The turret of a welding robot turns on axis 1 (upright) and carries axis 2 (level, along y). Datum: axis 1 and the arm's foot, z = 0.

- Axis 1 reducer, from below: seat z = 120, pilot 199 mm, 14 M10 on 233.
- Inside it: gear 190 mm across, its screw heads up to 185; bearing 100 × 10 at 190; seal 80 × 8 at 203; fixed cable tube 60 mm, up to 229.
- Axis 1 motor: x = 120, face z = 213, looking down; pilot 110, four M8 on 145; pinion 58 mm.
- Axis 2: x = −170, z = 510. Reducer seat y = 58, pilot 186, 16 M10 on 204. Motor face y = −14, same flange.
- Camera boom: face y = 198, four M10 at x = −95 and −15, z = 242 and 278.
- Cables leave toward +y.
- Tilt 3.4 kN m; axis 2 peak 3.1 kN m.
- Both axes need end stops, just beyond ±167° on axis 1 and, on axis 2, 90° forward (−x) and 85° back from upright. They meet a lug on the base (toward +x, 22 mm wide, 132 to 186 mm from axis 1, top at z = 120) and two on the lower arm (out to 148 mm from axis 2, from y = 104, their faces 58° to each side of the arm).
- 100 a year.

Two reducers, two motors and a cable way have to sit true to each other in one stiff body. At 100 a year that is a sand casting in ductile iron, with 3 mm of stock on the machined faces and 1.5° of draft.

The lower part is a disc of 440 mm with a ring of 380 mm on it. The ring's 11 mm wall forms a well round the axis 1 motor and the cables. From it a hollow neck leans forward to a drum of 280 mm round axis 2. Its walls are 10 mm measured level, and about 8 mm thick where they lean most. A closed box resists bending and twist best, and its inside is the cable way, which ends in a 60 mm window on the +y side.

Underneath, one stepped bore takes reducer, gear room, bearing and seal, so they share an axis. The gear room is bored to 196 mm, 3 mm clear of the gear. The boss round the seal is 116 mm across, so that 8 mm of iron joins it to the floor at the top of the bearing's 100 mm bore. At 104 mm that would be only 2.2 mm, about as much as a sand core can shift.

Thick bosses hold three 25 mm stop pins: one for axis 1, two for axis 2. Three drain holes empty the well. A fourth, of 6.6 mm, is drilled from below at x = −140, y = −70 and empties the neck. Without it, water from the torch's cooling hose, which runs with the cables, would stand 17 mm deep on the neck's floor and then run onto the axis 1 seal.

The model, in CadQuery:

```python
"""Turret."""

import math
import cadquery as cq

X, Y, Z = cq.Vector(1, 0, 0), cq.Vector(0, 1, 0), cq.Vector(0, 0, 1)
PITCH = {3: 0.5, 4: 0.7, 5: 0.8, 6: 1, 8: 1.25, 10: 1.5, 12: 1.75, 16: 2, 20: 2.5}  # ISO 261, coarse
CLEAR = {3: 3.4, 4: 4.5, 5: 5.5, 6: 6.6, 8: 9, 10: 11, 12: 13.5, 16: 17.5}  # ISO 273, medium
LEAD_IN = 0.5
DRAFT = 1.5
STOCK = 3  # on cast faces that are machined
ZERO_D = 7  # reamed on both sides of each joint; a gauge's pins enter both only at the axis's zero, where the encoder is set

TOP = cq.Plane(cq.Vector(0, 0, 0), X, Z)
UNDER = cq.Plane(cq.Vector(0, 0, 0), X, -Z)
FAR = cq.Plane(cq.Vector(0, 0, 0), X, Y)


def polar(radius, angle):
    return radius * math.cos(math.radians(angle)), radius * math.sin(math.radians(angle))


def around(count, circle, start=0):
    """Points on a bolt circle."""
    return [polar(circle / 2, start + 360 * k / count) for k in range(count)]


def flipped(spots):
    """Spots (x, z) in the coordinates of the far plane, whose y points down."""
    return [(x, -z) for x, z in spots]


def block(xs, ys, zs):
    size = [b - a for a, b in (xs, ys, zs)]
    return cq.Workplane().box(*size, centered=False).translate((xs[0], ys[0], zs[0]))


def rod(d, z0, z1, plane=TOP, points=((0, 0),)):
    return cq.Workplane(plane).workplane(offset=z0).pushPoints(list(points)).circle(d / 2).extrude(z1 - z0)


def drilled(plane, level, points, d, depth):
    """Holes that start at level over the plane and go down against its normal."""
    return rod(d, level - depth, level, plane, points)


def tapped(plane, level, points, m, depth):
    """Blind threads; the core hole goes three pitches deeper."""
    core = drilled(plane, level, points, round(m - PITCH[m] + 0.01, 1), depth + 3 * PITCH[m])
    return drilled(plane, level, points, m, depth).union(core)


def outline(*corners):
    """A sketch through corners (x, y), or (x, y, radius) where they are rounded."""
    pen = None
    for before, (x, y, *radius), after in zip(corners[-1:] + corners[:-1], corners, corners[1:] + corners[:1]):
        corner, r = cq.Vector(x, y), radius[0] if radius else 0
        back, on = [(cq.Vector(*c[:2]) - corner).normalized() for c in (before, after)]
        half = back.getAngle(on) / 2
        start = corner + back * (r / math.tan(half))
        pen = cq.Workplane().moveTo(start.x, start.y) if pen is None else pen.lineTo(start.x, start.y)
        if r:
            middle = corner + (back + on).normalized() * (r / math.sin(half) - r)
            end = corner + on * (r / math.tan(half))
            pen = pen.threePointArc((middle.x, middle.y), (end.x, end.y))
    return cq.Sketch().face(pen.close().val())


def oblong(xs, ys, radius):
    (x0, x1), (y0, y1) = xs, ys
    return outline((x0, y0, radius), (x1, y0, radius), (x1, y1, radius), (x0, y1, radius))


def disc(d, x=0, y=0):
    return cq.Sketch().push([(x, y)]).circle(d / 2)


def turned(points, plane=TOP):
    """Revolves a half section about the plane's normal."""
    half = cq.Workplane(cq.Plane(plane.origin, plane.xDir, -plane.yDir))
    return half.placeSketch(outline(*points)).revolve(360, (0, 0, 0), (0, 1, 0))


def drafted(sketch, y0, y1, edge=0, angle=DRAFT):
    """A casting's lump: the sketch of x and z drawn from y0 to y1, with draft and a rounded far edge."""
    lump = cq.Workplane("XZ", origin=(0, y0, 0)).placeSketch(sketch).extrude(y0 - y1, taper=angle)
    return lump.faces(">Y" if y1 > y0 else "<Y").edges().fillet(edge) if edge else lump


def both_ways(sketch, near, far, edge=0):
    """A lump that is drawn out from the parting to y = near and to y = far."""
    return [drafted(sketch, 0, y, edge) for y in (near, far)]


def together(lumps):
    return cq.Workplane().newObject([shape for lump in lumps for shape in lump.vals()])


OVER = 25  # how far above its level a facing cut clears
MOUTH = 1  # a step this deep is only the lead-in of a bore that is cut from its other end


def stepped(plane, steps):
    """A facing cut and the bores under it, as (diameter, level) from the outside in; each bore has a lead-in."""
    (first, top), *bores = steps
    points = [(0, top + OVER), (first / 2, top + OVER), (first / 2, top)]
    for d, level in bores:
        points += [(d / 2 + LEAD_IN, top), (d / 2, top - LEAD_IN), (d / 2, level)]
        top = level
    return turned([*points, (0, top)], plane)


GROOVE_W = 3.4
GROOVE_DEPTH = 1.9


def groove(plane, level, d):
    """An O-ring groove of mean diameter d."""
    inner, outer = (d - GROOVE_W) / 2, (d + GROOVE_W) / 2
    return turned([(inner, level), (inner, level - GROOVE_DEPTH), (outer, level - GROOVE_DEPTH), (outer, level)], plane)


def section(z, x0, x1, y0, y1, n, slope):
    """The outline across Z at z: x0 to x1 wide at y = 0, y0 to y1 deep. n: 2 an ellipse, 6 nearly square. Both halves lean in from y = 0 by slope."""
    x, half, edges = (x0 + x1) / 2, (x1 - x0) / 2, []
    for high in (y1, y0):
        lean = min(slope * abs(high), 0.6 * half)
        turns = [k * math.pi / 400 for k in range(401)]
        rise = [abs(math.sin(t)) ** (2 / n) if 0 < k < 400 else 0 for k, t in enumerate(turns)]
        fine = [cq.Vector(x + (half - lean * r) * math.copysign(abs(math.cos(t)) ** (2 / n), math.cos(t)), high * r, z) for t, r in zip(turns, rise)]
        run = [0]
        for a, b in zip(fine, fine[1:]):
            run.append(run[-1] + (b - a).Length)
        points = [fine[0]]
        for k in range(1, 12):
            s = run[-1] * k / 12
            i = sum(r <= s for r in run) - 1
            points.append(fine[i] + (fine[i + 1] - fine[i]) * ((s - run[i]) / (run[i + 1] - run[i])))
        points.append(fine[-1])
        ways = [cq.Vector(-lean, way * high, 0).normalized() * (run[-1] / 12) for way in (1, -1)]
        edges.append(cq.Edge.makeSpline(points, tangents=ways, parameters=list(range(13)), scale=False))
    return cq.Wire.assembleEdges(edges)


def even(rows, count):
    """Rows at even steps, on curves that pass through the given ones and never overshoot them."""
    steps = [b[0] - a[0] for a, b in zip(rows, rows[1:])]
    rates = [[(v - u) / h for u, v in zip(a, b)] for a, b, h in zip(rows, rows[1:], steps)]
    slopes = [rates[0], *([2 * p * q / (p + q) if p * q > 0 else 0 for p, q in zip(a, b)] for a, b in zip(rates, rates[1:])), rates[-1]]
    out = []
    for i in range(count):
        s, k = i * sum(steps) / (count - 1), 0
        while k < len(steps) - 1 and s > steps[k]:
            s, k = s - steps[k], k + 1
        t, h = s / steps[k], steps[k]
        out.append([(1 + 2 * t) * (1 - t) ** 2 * a + t * (1 - t) ** 2 * h * p + t * t * (3 - 2 * t) * b + t * t * (t - 1) * h * q for a, b, p, q in zip(rows[k], rows[k + 1], slopes[k], slopes[k + 1])])
    return out


def flowing(rows, fullness, wall=0, count=12):
    """A smooth upright body through rows (z, x0, x1, y0, y1), widest at y = 0; with wall, the room inside it."""
    slope = math.tan(math.radians(DRAFT))
    wires = [section(z, x0 + wall, x1 - wall, y0 + wall, y1 - wall, fullness, slope) for z, x0, x1, y0, y1 in even(rows, count)]
    return cq.Workplane(obj=cq.Solid.makeLoft(wires))


CLIP_WALL = 3
SERVO_130 = dict(pilot=110, circle=145, holes=4, reach=55)
PILOT_HEIGHT = 3
COLLAR = 8  # from a large motor's face to its shaft's shoulder
J1_REDUCER = dict(pilot=199, spigot=12, circle=233, count=14, face=50)
J2_REDUCER = dict(d=221, pilot=186, spigot=15, nose=33, circle=204, count=16)

SHOULDER_X = -170
SHOULDER_Z = 510
CARRIER_Z = 70
CASE_Z = CARRIER_Z + J1_REDUCER["face"]
LARGE_STOP = dict(d=25, length=85)
STOP_OUT = 34
STOP_R = 153
STOP_BOSS_Z = 126
J1_ZERO = (200, -55)
TUBE_D = 60
TUBE_TOP = 224
J1_MODULE, J1_WHEEL, J1_PINION = 2, 93, 27
J1_MOTOR_X, J1_MOTOR_Z = J1_MODULE * (J1_WHEEL + J1_PINION) / 2, 213
J1_BEARING, J1_BEARING_Z, J1_SEAL = (80, 100, 10), 190, (TUBE_D, 80, 8)
J1_SEAL_Z = J1_BEARING_Z + J1_BEARING[2] + 3
J1_PINION_L = SERVO_130["reach"] - COLLAR + 0.5
J1_PINION_Z = J1_MOTOR_Z - COLLAR - J1_PINION_L
DISC_D, DISC_Z, RING_D, RING_TOP, RING_WALL, WELL_Z = 440, (182, 196), 380, 312, 11, 201
BOSS_D, GEAR_ROOM, GEAR_ROOM_TOP, PINION_ROOM = 264, 196, 188, 66  # the gear room is bored, 3 clear of the centre gear
NECK = [(188, -200, 42, -120, 98), (300, -232, 28, -110, 98), (365, -256, 2, -68, 96), (420, -278, -26, -14, 94), (480, -296, -46, -6, 90)]
NECK_FULLNESS, NECK_WALL = 4, 10
NECK_WINDOW = (SHOULDER_X, 296, 60)
WINDOW_BOSS = 92
WINDOW_Y = 104
WINDOW_AT = cq.Plane(cq.Vector(NECK_WINDOW[0], WINDOW_Y, NECK_WINDOW[1]), X, Y)
WINDOW_SCREWS = around(4, 76, start=45)
WELL_CLIP = 24
WELL_CLIP_XY = (40, -88)
CLIP_POST_AT = (WELL_CLIP_XY[0] + WELL_CLIP / 2 + CLIP_WALL + 8, WELL_CLIP_XY[1])
HOUSING_D, HOUSING_Y, MOTOR_BOSS_Y, CASE_Y = 280, (-10, 98), -14, 58
BOOM_PAD_X, BOOM_PAD_Y, BOOM_PAD_Z = (-115, 5), 198, (220, 300)
BOOM_SCREWS = [(sum(BOOM_PAD_X) / 2 + x, sum(BOOM_PAD_Z) / 2 + z) for x in (-40, 40) for z in (-18, 18)]
J1_SEAL_BOSS = (116, 218)  # diameter and top; it leaves 8 of iron round the top of the bearing's bore
J1_PORTS = [(48, -78), (48, 78)]  # grease goes in at the first; the second lets the air out while it is first filled
J1_RING = 119
J2_RING = 119
J2_NEAR, J2_FAR = (cq.Plane(cq.Vector(SHOULDER_X, 0, SHOULDER_Z), X, way) for way in (-Y, Y))
J2_STOP_R, J2_STOP_BOSS = 135, 56
J2_STOP_SPOTS = [(SHOULDER_X + x, SHOULDER_Z + z) for x, z in (polar(J2_STOP_R, 250), polar(J2_STOP_R, -65))]
WELL_DRAINS = [(-60, -155), (60, -155), (60, 155)]
NECK_DRAIN = [(-140, -70)]  # drilled from below; it keeps water off the seal of axis 1
PORT_R = 76  # grease goes in above the motor and out below it
J2_RECESS = J2_REDUCER["d"] + 5
GREASE_FLOOR = CASE_Y - J2_REDUCER["nose"] - 13
J1_MOTOR_FACE = cq.Plane(cq.Vector(J1_MOTOR_X, 0, J1_MOTOR_Z), X, Z)
MOTOR_SCREWS = around(SERVO_130["holes"], SERVO_130["circle"], 45)


def case_screws(reducer):
    return around(reducer["count"], reducer["circle"], 180 / reducer["count"])


def reducer_housing(centre):
    """The drum of a joint and its motor's boss."""
    boss = 1.17 * SERVO_130["circle"] + 6
    return [
        drafted(disc(HOUSING_D, *centre), 0, HOUSING_Y[1] + STOCK),
        drafted(disc(HOUSING_D, *centre), 0, HOUSING_Y[0], 8),
        drafted(disc(boss, *centre), 0, MOTOR_BOSS_Y - STOCK),
    ]


def reducer_rooms(centre):
    """What the sand leaves of a joint's recess, grease room and motor hole."""
    motor_hole = disc(SERVO_130["pilot"] - 2 * STOCK, *centre)
    return [
        drafted(disc(J2_RECESS - 2 * STOCK, *centre), HOUSING_Y[1] + STOCK, CASE_Y + STOCK),
        drafted(disc(J2_REDUCER["pilot"] - 2 * STOCK, *centre), CASE_Y + STOCK, GREASE_FLOOR, 6),
        drafted(motor_hole, 0, GREASE_FLOOR, angle=-DRAFT),
        drafted(motor_hole, 0, MOTOR_BOSS_Y - STOCK, angle=-DRAFT),
    ]


def turret_lumps():
    """The turned body with its well still full, then what stands on it."""
    r, ring, (low, high) = DISC_D / 2, RING_D / 2, DISC_Z
    seat = CASE_Z - STOCK
    body = turned([(0, seat - 10), (BOSS_D / 2, seat), (BOSS_D / 2, low - 8, 8), (r, low, 3), (r, high, 5), (ring, high + 8, 6), (ring, RING_TOP, 5), (0, RING_TOP + 50)])
    body = body.union(together(both_ways(oblong((100, 162), (138, low), 10), -45, 45, 8)))  # round the pinion
    body = body.union(together(both_ways(oblong((-STOP_R - 19, -100), (STOP_BOSS_Z, low), 5), -30, 30, 5)))  # for the stop pin
    pad = [*both_ways(oblong((J1_MOTOR_X - 74, J1_MOTOR_X + 72), (low + 6, J1_MOTOR_Z + STOCK + 2), 4), -69, 69), rod(J1_SEAL_BOSS[0], low, J1_SEAL_BOSS[1])]
    arm = [flowing(NECK, NECK_FULLNESS), *reducer_housing((SHOULDER_X, SHOULDER_Z))]
    arm += [drafted(disc(J2_STOP_BOSS, *spot), 0, HOUSING_Y[1] + STOCK) for spot in J2_STOP_SPOTS]
    arm += [drafted(disc(WINDOW_BOSS + 5, *NECK_WINDOW[:2]), 0, WINDOW_Y)]
    return body, pad, arm


def turret_rooms():
    """The well round the motor of axis 1, then the gear room and the neck with their ways out."""
    window = WINDOW_BOSS / 2 + 5
    well = (
        rod(RING_D - 2 * RING_WALL, WELL_Z, RING_TOP + 60)
        .union(block((J1_MOTOR_X, RING_D / 2 + 5), (-75, 75), (J1_MOTOR_Z - 4, RING_TOP + 60)))
        .union(block((NECK_WINDOW[0] - window, NECK_WINDOW[0] + window), (60, RING_D / 2), (NECK_WINDOW[1] - window, RING_TOP + 60)))
    )
    top = GEAR_ROOM_TOP
    gear_room = turned([(0, CASE_Z - 20), (GEAR_ROOM / 2 - STOCK, CASE_Z - 20), (GEAR_ROOM / 2 - STOCK, top, 3), (J1_SEAL[1] / 2 - STOCK, top), (J1_SEAL[1] / 2 - STOCK, J1_SEAL_Z), (TUBE_D / 2 + 3, J1_SEAL_Z + 4), (TUBE_D / 2 + 3, TUBE_TOP + 8), (0, TUBE_TOP + 8)])
    inside = (
        flowing([(WELL_Z, *NECK[0][1:]), *NECK[1:]], NECK_FULLNESS, NECK_WALL, 8)
        .cut(turned([(0, -120), (108, -120), (108, 28, 6), (HOUSING_D / 2 + 1, 28, 6), (HOUSING_D / 2 + 1, 120), (0, 120)], J2_FAR))
        .cut(rod(J2_STOP_BOSS + 2, 28, 120, FAR, flipped(J2_STOP_SPOTS)))
        .union(cq.Workplane("YZ").placeSketch(oblong((-62, 62), (TUBE_TOP, 345), 25)).extrude(46))
        .union(rod(NECK_WINDOW[2], 60, 110, FAR, flipped([NECK_WINDOW[:2]])))
        .cut(rod(J1_SEAL_BOSS[0], WELL_Z, J1_SEAL_BOSS[1]))
        .union(gear_room)
        .union(rod(PINION_ROOM, J1_PINION_Z - 11, J1_MOTOR_Z + 10, points=[(J1_MOTOR_X, 0)]))
    )
    return well, inside


def boom_pad():
    return drafted(oblong(BOOM_PAD_X, BOOM_PAD_Z, 12), BOOM_PAD_Y + STOCK, 138, angle=-DRAFT)


def turret_casting():
    (body, pad, arm), (well, inside) = turret_lumps(), turret_rooms()
    return (
        body.cut(well)
        .union(together([*pad, *arm, boom_pad()]))
        .cut(together([inside, *reducer_rooms((SHOULDER_X, SHOULDER_Z))]))
    )


boom_flat = oblong((BOOM_PAD_X[0] - 12, BOOM_PAD_X[1] + 12), (-BOOM_PAD_Z[1] - 12, 12 - BOOM_PAD_Z[0]), 11)
turret_cuts = [
    # flats
    cq.Workplane(J1_MOTOR_FACE).placeSketch(oblong((-77, 82), (-72, 72), 11)).extrude(OVER),
    cq.Workplane(FAR).workplane(offset=BOOM_PAD_Y).placeSketch(boom_flat).extrude(OVER),
    # seats
    stepped(J2_FAR, [(2 * J2_STOP_R + J2_STOP_BOSS + 6, HOUSING_Y[1]), (J2_RECESS, CASE_Y), (J2_REDUCER["pilot"], CASE_Y - J2_REDUCER["spigot"] - 1)]),
    stepped(J2_FAR, [(SERVO_130["pilot"] + 6, GREASE_FLOOR - 2), (SERVO_130["pilot"], MOTOR_BOSS_Y - STOCK - 1)]),
    stepped(J2_NEAR, [(1.17 * SERVO_130["circle"] + 12, -MOTOR_BOSS_Y), (SERVO_130["pilot"], -MOTOR_BOSS_Y - MOUTH)]),
    stepped(UNDER, [(BOSS_D + 4, -CASE_Z), (J1_REDUCER["pilot"], -CASE_Z - J1_REDUCER["spigot"] - 1), (GEAR_ROOM, 4 - GEAR_ROOM_TOP)]),
    stepped(UNDER, [(J1_BEARING[1] + 8, -GEAR_ROOM_TOP), (J1_BEARING[1], -J1_BEARING_Z - J1_BEARING[2]), (J1_BEARING[1] - 8, 1 - J1_SEAL_Z), (J1_SEAL[1], -J1_SEAL_Z - J1_SEAL[2])]),
    stepped(J1_MOTOR_FACE, [(SERVO_130["pilot"] + 4, 0), (SERVO_130["pilot"], -PILOT_HEIGHT - 1)]),
    # O-ring grooves
    groove(J2_NEAR, -MOTOR_BOSS_Y, J2_RING),
    groove(J1_MOTOR_FACE, 0, J1_RING),
    # threads
    tapped(UNDER, -CASE_Z, case_screws(J1_REDUCER), 10, 20),
    tapped(J2_FAR, CASE_Y, case_screws(J2_REDUCER), 10, 18),
    tapped(J1_MOTOR_FACE, 0, MOTOR_SCREWS, 8, 15),
    tapped(J2_NEAR, -MOTOR_BOSS_Y, MOTOR_SCREWS, 8, 15),
    tapped(FAR, BOOM_PAD_Y, flipped(BOOM_SCREWS), 10, 22),
    tapped(WINDOW_AT, 0, WINDOW_SCREWS, 5, 10),
    tapped(TOP, WELL_Z, [CLIP_POST_AT], 6, 12),
    # plain holes
    drilled(J2_NEAR, -MOTOR_BOSS_Y, [(0, PORT_R), (0, -PORT_R)], 6, 30),
    drilled(TOP, WELL_Z, WELL_DRAINS + NECK_DRAIN, CLEAR[6], WELL_Z - DISC_Z[0] + 8),
    drilled(TOP, WELL_Z, J1_PORTS, 6, WELL_Z - GEAR_ROOM_TOP + 4),
    drilled(UNDER, -STOP_BOSS_Z, [(-STOP_R, 0)], LARGE_STOP["d"], LARGE_STOP["length"] - STOP_OUT),
    drilled(FAR, HOUSING_Y[1], flipped(J2_STOP_SPOTS), LARGE_STOP["d"], LARGE_STOP["length"] - STOP_OUT),
    drilled(TOP, WELL_Z + 4, [J1_ZERO], ZERO_D, WELL_Z + 6 - DISC_Z[0]),
    drilled(cq.Plane(cq.Vector(SHOULDER_X + HOUSING_D / 2, HOUSING_Y[1] - 13, SHOULDER_Z), Y, X), 0, [(0, 0)], ZERO_D, 12),
]

turret = turret_casting()
for tool in turret_cuts:
    turret = turret.cut(tool)

result = turret
```
